The front cover of an electrostatic spray nozzle screws on by hand, closes off air at up to 1.25 bar and holds the charged electrode in place, at about 1 kV. From the hood face that it clamps, the nozzle's body has a 25.4 mm groove with a 25 × 2 mm O-ring from 1 to 3.8 mm and an M28 × 1.5 thread from there to 9.5 mm; the electrode's 23 mm flange ends at 13.5 mm and its 8 mm tube at 20.5 mm, with an 8 × 2 mm O-ring round the tube that must press the flange down. The jet leaves along the axis, users take covers off to clean them, and 4,320 are needed a year.

The cover has to insulate, take a fine thread and seal twice. Acetal does all three and turns cleanly. Turning also avoids a mould with an unscrewing core.

The outer ring seals in a 28.6 mm bore: 1.6 mm of room for a 2 mm cord, or 20 % squeeze. In its groove the ring stands 29.4 mm across, so a sharp mouth would cut it. A 20° lead-in, 1.5 mm long, opens to 28.6 + 2 × 1.5 × tan 20° = 29.7 mm, and its edges are rounded to 0.3 mm.

Inside, a 13 mm pocket leaves the small ring 1.55 mm of height, so it is squeezed by 22 % and pushes the electrode home. The bore is 8.2 mm round the electrode's tube, then 5 mm, and flares to 7 mm for the jet.

Outside, 35 mm gives a hand grip and then tapers to 10 mm at the tip. The wall is 2.2 mm at the inner corner behind the cone, and runs out to 1.5 mm at the rim of the tip.

CAD program (CadQuery, mm):

```python
"""Nozzle cover, tip up. z = 0 is the back of the nozzle's body; the hood face that the cover clamps is z = 34.5."""

import math
import cadquery as cq

HOOD_Z = 32
HOOD_WALL = 2.5
FACE_Z = 44
ELECTRODE_TOP = 48
COVER_SHOULDER = 46
COVER_TIP = 63
COVER_FLOOR, SEAL_SEAT = ELECTRODE_TOP + 0.2, ELECTRODE_TOP + 1.55  # the inner O-ring presses the electrode down
COVER_Z = HOOD_Z + HOOD_WALL
GROOVE_W = 2.8
SEAL_BORE, LEAD_IN_L, LEAD_IN_ANGLE, LEAD_IN_ROUND = 28.6, 1.5, 20, 0.3
GROOVE_Z = COVER_Z + 1
THREAD_Z = GROOVE_Z + GROOVE_W
COVER_OUTLINE = [(17.5, COVER_Z), (17.5, COVER_SHOULDER), (5, COVER_TIP)]
COVER_BORE = [(SEAL_BORE / 2 + LEAD_IN_L * math.tan(math.radians(LEAD_IN_ANGLE)), COVER_Z), (SEAL_BORE / 2, COVER_Z + LEAD_IN_L),
              (SEAL_BORE / 2, THREAD_Z), (14, THREAD_Z), (14, FACE_Z + 1), (13.2, FACE_Z + 1), (13.2, COVER_FLOOR),
              (6.5, COVER_FLOOR), (6.5, SEAL_SEAT), (4.1, SEAL_SEAT), (4.1, 55.4), (2.5, 55.4), (2.5, 59), (3.5, COVER_TIP)]


def spun(outline, bore):
    """Revolves the outline (r, z) about z, round a bore profile."""
    return cq.Workplane("XZ").polyline(outline + bore[::-1]).close().revolve(360, (0, 0, 0), (0, 1, 0))


cover = spun(COVER_OUTLINE, COVER_BORE)
lead_in = cover.faces("%CONE").faces("<Z")
cover = lead_in.edges().fillet(LEAD_IN_ROUND)

result = cover
```
